- Housing of a two-pole alternator in a diesel welding set. It holds the stator core and joins the engine-side adaptor to the end bracket.
- Distances run along the shaft from the engine-side end.
- Adaptor and end bracket each enter by a spigot 249.94 in diameter and 4 long, with their faces at 0 and 240.
- The wound core, 250.08 in diameter and 140 long, goes in from the far end and stands from 50 to 190. Two 6 mm pins, level with the shaft on either side at 120, lock it against a short circuit's jolt.
- The rotor's air gap is 0.7, so all seats must be coaxial.
- Leads leave upward into a welded box, 124 wide, from 178 to 238.
- A foot, a lifting lug and cable tabs are welded on outside.
- Four M8 tie rods on a 282 circle pass outside: stay within 274 diameter.
- 400 a year.

Core, adaptor and bracket must share one axis to within a fraction of the 0.7 mm air gap. I roll the shell from 5 mm S235 plate, weld the seam, and bore it only after foot, lug and lead box are on, because welding pulls a thin ring out of round.

The outside is 258. Boring the seats to 250 leaves a 4 mm wall. From 8 to 50 mm the bore stays at 248, and the end of that band is a 1 mm shoulder that the core is pressed against.

The core is 0.08 mm oversize. If the shell did all the stretching, its stress would be 0.08 / 250 × 210,000 = 67 MPa, well under the 235 MPa yield.

The lead opening is 34 mm long and 96 mm round the wall. It starts 5 mm past the core and ends 7 mm short of the bracket's spigot. Two 6.5 mm side holes guide the drill for the core's pins.

CAD program (build123d, mm):

```python
"""Stator shell. z runs along the shaft and is 60 at the engine-side end, so take 60 off for the brief's distances; y points up."""

import math
from build123d import *

ADD = Mode.ADD
CUT = Mode.SUBTRACT
SAE_OUTSIDE = 356
CORE_D = 250
CORE_Z = (110, 250)
CORE_PIN_Z = sum(CORE_Z) / 2
CORE_PIN_CLEAR = 6.5
SHELL_Z = (60, 300)
SHELL_D = 258
SHELL_T = 5
SPIGOT = 4
LEAD_Z = 272
LEAD_OPENING = (96, 34)


def about(size, middle=0):
    return middle - size / 2, middle + size / 2


def rounded_wire(points, radii, closed):
    """Straight runs through the points, with an arc of the given radius at each."""
    points, turns = [Vector(p) for p in points], []
    for k, (p, r) in enumerate(zip(points, radii)):
        if r:
            a, b = (points[k - 1] - p).normalized(), (points[(k + 1) % len(points)] - p).normalized()
            half = math.radians(a.get_angle(b)) / 2
            turns.append((p + a * (r / math.tan(half)), p + (a + b).normalized() * (r / math.sin(half) - r), p + b * (r / math.tan(half))))
        else:
            turns.append((p,))
    edges = []
    for turn, following in zip(turns, turns[1:] + turns[:closed]):
        if len(turn) == 3:
            edges.append(Edge.make_three_point_arc(*turn))
        if (following[0] - turn[-1]).length > 1e-6:
            edges.append(Edge.make_line(turn[-1], following[0]))
    return Wire(edges)


def outline(*points):
    """A face through corners (u, v) or (u, v, radius)."""
    return Face(rounded_wire([p[:2] for p in points], [p[2] if len(p) > 2 else 0 for p in points], True))


def patch(u, v, r=0):
    return outline((u[0], v[0], r), (u[1], v[0], r), (u[1], v[1], r), (u[0], v[1], r))


def oblong(size, middle=(0, 0), r=0):
    return patch(about(size[0], middle[0]), about(size[1], middle[1]), r)


def discs(d, *middles):
    return [Face(Wire.make_circle(d / 2, Plane((u, v, 0)))) for u, v in middles or [(0, 0)]]


def prism(axis, span, *faces, mode=ADD):
    """Extrudes a sketch over a span of an axis. The sketch's u and v are y, z for X; x, z for Y; x, y for Z."""
    low, high = sorted(span)
    plane = {"X": Plane.YZ.offset(low), "Y": Plane.XZ.offset(-high), "Z": Plane.XY.offset(low)}[axis]
    with BuildSketch(plane) as sketch:
        add(faces)
    extrude(sketch.sketch, amount=high - low, dir=plane.z_dir, mode=mode)


def turned(*profile, at=Location(), mode=ADD):
    """Revolves a profile of (radius, z) about the z axis of a place."""
    with BuildSketch(Plane.XZ) as sketch:
        add(outline(*profile))
    revolve(sketch.sketch.moved(at).faces(), axis=Axis.Z.located(at), mode=mode)


def shell_seat(mouth, shoulder):
    """Profile of a bored end of the shell, with its lead-in."""
    return [(CORE_D / 2 + 0.6, mouth), (CORE_D / 2, mouth + math.copysign(1, shoulder - mouth)), (CORE_D / 2, shoulder), (SHELL_D / 2 - SHELL_T, shoulder)]


SHELL_BORE = shell_seat(SHELL_Z[0], SHELL_Z[0] + 2 * SPIGOT) + shell_seat(SHELL_Z[1], CORE_Z[0])[::-1]  # the core is pressed against the shoulder

with BuildPart() as shell:
    turned((SHELL_D / 2, SHELL_Z[0]), *SHELL_BORE, (SHELL_D / 2, SHELL_Z[1]))
    for r in (SHELL_D / 2 - 20, SHELL_D / 2):  # cut flat and then rolled, so its sides point to the axis
        with BuildSketch(Plane.XZ.offset(-r)):
            add(oblong((2 * r * math.tan(LEAD_OPENING[0] / (SHELL_D - SHELL_T)), LEAD_OPENING[1]), (0, LEAD_Z), 4))
    loft(ruled=True, mode=CUT)
    prism("X", about(SAE_OUTSIDE), *discs(CORE_PIN_CLEAR, (0, CORE_PIN_Z)), mode=CUT)

result = shell.part
```
